- The hand grip of a vacuum pump's vent screw, turned with finger and thumb to let air in and to close the port again.
- It belongs permanently to a stainless stud: 16 mm in diameter, smooth, with a 0.5 mm chamfer at its end. The stud stands 11 mm out of a spot face on the housing.
- Air enters under the stud's collar at the spot face, so the way there must stay open with the screw loosened.
- Beside the 17 mm spot face, the housing's round body stands up to 1 mm proud.
- The housing reaches 70 °C while the pump's inlet is baked. Otherwise 5 to 35 °C, indoors.
- No tool should be needed.
- 1,500 a year.

The knob needs a good grip and a lasting hold on a smooth stud. It is injection moulded in PA6-GF30 straight over the stud, so there is no screw or clip to work loose. The plastic shrinks onto the steel and holds by friction; its slipping torque is to be tested. The glass fibre keeps it stiff at 70 °C.

- **Diameter 25 mm with eight flutes.** Each flute is 1.7 mm deep, so fingers do not depend on friction alone.
- **Starts 3 mm out from the spot face.** That leaves 2 mm over the proudest part of the body, and air reaches the collar from all round.
- **Height 11 mm.** The stud fills the lower 8 mm and 3 mm of plastic closes the end.
- **Walls.** Between stud and flute there is at least 2.6 mm of plastic, and about 4.4 mm at the ribs.
- **Draft.** The sides and the flutes taper by about 1° toward the outer end, so the knob leaves its mould in one straight pull.

The model, in build123d:

```python
"""Vent knob. z = 0 is its underside, 3 mm out from the spot face, and z points outward."""

from collections import namedtuple
from build123d import *

Thread = namedtuple("Thread", "d pitch core")
G8 = Thread(9.728, 0.907, 8.8)
PLUG_L = 11
STUD_D = 16
STUD_H = 11
KNOB_D, KNOB_H, KNOB_LIFT, FLUTES, FLUTE_R, FLUTE_DEPTH = 25, 11, 3, 8, 4, 1.7
UP = (Align.CENTER, Align.CENTER, Align.MIN)


def section(outside, inside=None):
    """Half section between two contours, to revolve."""
    inside = inside or [(0, outside[0][1]), (0, outside[-1][1])]
    with BuildSketch(Plane.XZ) as half:
        Polygon(*[(d / 2, z) for d, z in outside + inside[::-1]], align=None)
    return half.sketch.face()


def plug_contour(d, height, edge):
    return [(G8.d - 1.4, -PLUG_L), (G8.d, 0.7 - PLUG_L), (G8.d, 0), (d, 0), (d, height - edge), (d - 2 * edge, height)]


VENT_SCREW = plug_contour(STUD_D, STUD_H, 0.5)

crown = KNOB_D - 2 * FLUTE_DEPTH - 1
with BuildPart() as knob:
    revolve(section([(KNOB_D, 0), (KNOB_D - 0.3, KNOB_H - 1.5), (crown, KNOB_H)]))
    with PolarLocations(KNOB_D / 2 - FLUTE_DEPTH + FLUTE_R, FLUTES, 180 / FLUTES):
        Cone(FLUTE_R, FLUTE_R + 0.2, KNOB_H, align=UP, mode=Mode.SUBTRACT)
    revolve(section([(d, z - KNOB_LIFT) for d, z in VENT_SCREW]), mode=Mode.SUBTRACT)

result = knob.part
```
